A three-tube lifting column needs a foot for its middle tube. The datum is the column's axis on the part's upper face, with x to the right and y forward.

- The tube stands on it: 122 × 157 mm outside, with M5 screw ports at (±55.3, ±36). Nothing may reach outside the tube.
- A drive block stands on it too, with M5 threads at x = -4 and 24, y = 8 and 45.
- The drive presses the block down at y = 33 with up to 1940 N, and a chain pulls it up at y = -11.5 with as much.
- A fixed 14 mm rod passes through at (32.9, -11.5) and slides by 130 mm.
- M5 countersunk screws above, at (42.8, ±37) and (-42.4, ±45), are fitted from below.
- Air must pass as the column moves.
- At the lowest point another plate lies 12.35 mm below the datum.
- 100 a year.

Push and pull on the drive block lie 44.5 mm apart, so the plate has to pass 1940 × 0.0445 = 86 N m into the tube. That settles the material: S355, 6.35 mm thick, laser-cut to the tube's outline and then drilled.

A 56 × 40 mm window at the rear lets the air through. Beside it lie two of the four 13 mm holes through which the inner screws, with 11.2 mm heads, and their driver pass. The narrowest section there runs aslant through both holes and the tube screw's hole on the right, and keeps about 32 mm of steel, or 32 × 6.35² / 6 = 215 mm³. If the whole moment crossed it, the stress would be 86 300 / 215 = 401 MPa, over 355. But the block tips forward, so the plate hangs on the tube's front screws and bears up against the tube's rear edge, 114.5 mm behind them, with 86 300 / 114.5 = 754 N. That edge lies at most 43 mm behind the section, which leaves 754 × 43 / 215 = 151 MPa, well under 355.

The rod gets a 16 mm hole, 1 mm clear all round. The block's screws are countersunk from below. The tube's screws have plain 5.5 mm holes; their 5 mm cap heads leave 1 mm to the plate beneath at the lowest point.

The part in CadQuery (millimetres):

```python
"""Middle plate; z = 0 is its lower face, so the datum lies at z = 6.35."""

from math import cos, pi, radians, sin, tan
import cadquery as cq

QUADRANTS = [(1, 1), (-1, 1), (-1, -1), (1, -1)]


def slope(angle):
    return tan(radians(angle))


SCREW_D = 5
CLEARANCE = 5.5
SUNK_HEAD = 2.24  # head over thread diameter

OUTER_W, OUTER_D, TUBE_STEP, TUBE_CORNER_R, CROWN, CROWN_R = 141, 176, 9.5, 10, 3, 500
PORT_DEPTH = 4.5
PLATE_T = 6.35
SPINDLE_AT = (12, 33)
CARRIER_Y = (-32, 18)
CARRIER_SCREWS = [(-16, -25), (12, -25), (-16, 12), (12, 12)]
CHAIN_PITCH = 9.525
SPROCKET_TEETH = 10
SPROCKET_R = CHAIN_PITCH / 2 / sin(pi / SPROCKET_TEETH)
AXLE_X = -8
AXLE_COLLAR = 5
BUSH = (12, 16, 15)
CHAIN_X, CHAIN_Y = SPINDLE_AT[0] + AXLE_X, SPINDLE_AT[1] + CARRIER_Y[0] - AXLE_COLLAR - BUSH[2] / 2
ROD_OFFSET = 13.5
ROD_D = 14
FIXED_ROD_AT = (CHAIN_X + SPROCKET_R + ROD_OFFSET, CHAIN_Y)


def column_corner(inset):
    """Where the crowned faces would meet, and their peaks on the two axes."""
    peak_x, peak_y = (size / 2 + (CROWN_R - inset) * (1 / cos(radians(CROWN)) - 1) - inset for size in (OUTER_W, OUTER_D))
    k = slope(CROWN)
    return (peak_x - k * peak_y) / (1 - k * k), (peak_y - k * peak_x) / (1 - k * k), peak_x, peak_y


def column_outline(inset):
    """The crowned outline, its corners still sharp."""
    x, y = column_corner(inset)[:2]
    w, d = OUTER_W / 2 - inset, OUTER_D / 2 - inset
    half = (CROWN_R - inset) * sin(radians(CROWN))
    rise = (CROWN_R - inset) * (1 - cos(radians(CROWN)))
    return (
        cq.Workplane("XY")
        .moveTo(w - rise, -half)
        .threePointArc((w, 0), (w - rise, half))
        .lineTo(x, y)
        .lineTo(half, d - rise)
        .threePointArc((0, d), (-half, d - rise))
        .lineTo(-x, y)
        .lineTo(-w + rise, half)
        .threePointArc((-w, 0), (-w + rise, -half))
        .lineTo(-x, -y)
        .lineTo(-half, -d + rise)
        .threePointArc((0, -d), (half, -d + rise))
        .lineTo(x, -y)
        .close()
    )


def side_ports(stage, y, depth):
    peak_x = column_corner(stage * TUBE_STEP)[2]
    return [(i * round(peak_x - y * slope(CROWN) - depth, 1), j * y) for i, j in QUADRANTS]


INNER_PORTS = [side_ports(2, 37 if i > 0 else 45, 7.4)[k] for k, (i, _) in enumerate(QUADRANTS)]  # the screws above, which are fitted through this plate
MIDDLE_TUBE_SCREWS = side_ports(1, 36, PORT_DEPTH)
CARRIER_PLATE_HOLES = [(SPINDLE_AT[0] + x, SPINDLE_AT[1] + y) for x, y in CARRIER_SCREWS]

# the column breathes here
window = cq.Workplane("XY").center(0, -44).rect(56, 40).extrude(PLATE_T).edges("|Z").fillet(8)

result = (
    column_outline(TUBE_STEP)
    .extrude(PLATE_T)
    .edges("|Z")
    .filter(lambda e: abs(e.Center().x) > 50 and abs(e.Center().y) > 50)
    .fillet(TUBE_CORNER_R)
    .cut(window)
    .faces(">Z")
    .workplane(origin=(0, 0, 0))
    .pushPoints([FIXED_ROD_AT])
    .hole(ROD_D + 2)
    .faces(">Z")
    .workplane(origin=(0, 0, 0))
    .pushPoints(INNER_PORTS)  # the driver reaches the inner plate's screws through these
    .hole(13)
    .faces(">Z")
    .workplane(origin=(0, 0, 0))
    .pushPoints(MIDDLE_TUBE_SCREWS)
    .hole(CLEARANCE)
    .faces("<Z")
    .workplane(origin=(0, 0, 0))
    .pushPoints([(x, -y) for x, y in CARRIER_PLATE_HOLES])  # y is reversed from below
    .cskHole(CLEARANCE, SUNK_HEAD * SCREW_D, 90)
)
```
